Both ends of a welded high-purity gas line seal against a customer's 1/2 inch face-seal fitting, through a metal gasket on a ring 14.5 mm in diameter, and this piece forms that seal and carries the nut that closes the joint. From the crest of the sealing ring, the line's 12.7 × 10.2 mm tube end is butted on at 36.5 mm; the nut bears at 5.2 mm, with a 20.27 mm core in front and a 15.5 mm hole, 3 mm long, behind. The nut must slide back 18 mm so that the line can drop between fixed fittings. Gas reaches 20.7 bar at −10 to 71 °C, helium leakage must stay under 1e-9 atm cc/s, and the yearly need is 2,400.

A raised bead, 1.4 mm wide and 0.4 mm high, bites into the gasket, so the seal needs no rubber. The gland is turned from 316L bar and electropolished, and its 10.2 mm bore runs straight through to match the tube.

The 18.8 mm head passes inside the nut's core and gives the nut a step 1.8 mm high to pull on. It can't pass the 15.5 mm hole, so the nut goes on from the other end before welding. Gas tries to part the joint with 2.07 × 165 = 342 N.

Behind the head, a 15.2 mm neck guides the nut with 0.15 mm of play each side. It reaches 27 mm from the bead, because the slid-back nut's hole lies between 23.2 and 26.2 mm.

The last 9.5 mm is plain 12.7 × 10.2 mm tube. Equal walls melt together in the butt weld, and no socket is left to trap gas.

The model, in build123d:

```python
"""End gland. Face seal 1/2."""

from build123d import *

TUBE, TUBE_BORE = 12.7, 10.2  # 1/2 inch tube
EDGE = 0.3  # broken edges
BEAD_HIGH, BEAD_WIDE = 0.4, 1.4
HALF_BEAD = 14.5
HALF_HEAD, HALF_HEAD_END, HALF_NECK, HALF_NECK_END = 18.8, 5.2, 15.2, 27
INLET_X = 64
BODY = 57
PORT_AT = BODY / 2 - 1
END_GLAND_LONG = INLET_X - PORT_AT


def rod(d, z0, z1, mode=Mode.ADD):
    with Locations((0, 0, (z0 + z1) / 2)):
        Cylinder(d / 2, abs(z1 - z0), mode=mode)


def bore(d, z0, z1):
    rod(d, z0, z1, Mode.SUBTRACT)


def rounds(piece, *circles):
    """The round edges on the axis that are given as (diameter, height)."""
    edges = piece.edges().filter_by(GeomType.CIRCLE)
    return [e for e in edges for d, z in circles if abs(2 * e.radius - d) < 1e-3 and (e.arc_center - (0, 0, z)).length < 1e-3]


def bevel(piece, size, *circles):
    chamfer(rounds(piece, *circles), size)


def bead(d):
    """A face seal's round bead, with its crest on z = 0 and its foot above."""
    with BuildPart() as ring:
        with BuildSketch(Plane.XZ):
            with BuildLine():
                arc = ThreePointArc(((d - BEAD_WIDE) / 2, BEAD_HIGH), (d / 2, 0), ((d + BEAD_WIDE) / 2, BEAD_HIGH))
                Line(arc @ 1, arc @ 0)
            make_face()
        revolve()
    return ring.part


with BuildPart() as gland:
    rod(HALF_HEAD, BEAD_HIGH, HALF_HEAD_END)
    rod(HALF_NECK, HALF_HEAD_END, HALF_NECK_END)
    rod(TUBE, HALF_NECK_END, END_GLAND_LONG)
    bore(TUBE_BORE, 0, END_GLAND_LONG)
    bevel(gland, EDGE, (HALF_HEAD, BEAD_HIGH))
    bevel(gland, 1, (HALF_NECK, HALF_NECK_END))
    add(bead(HALF_BEAD))

result = gland.part
```
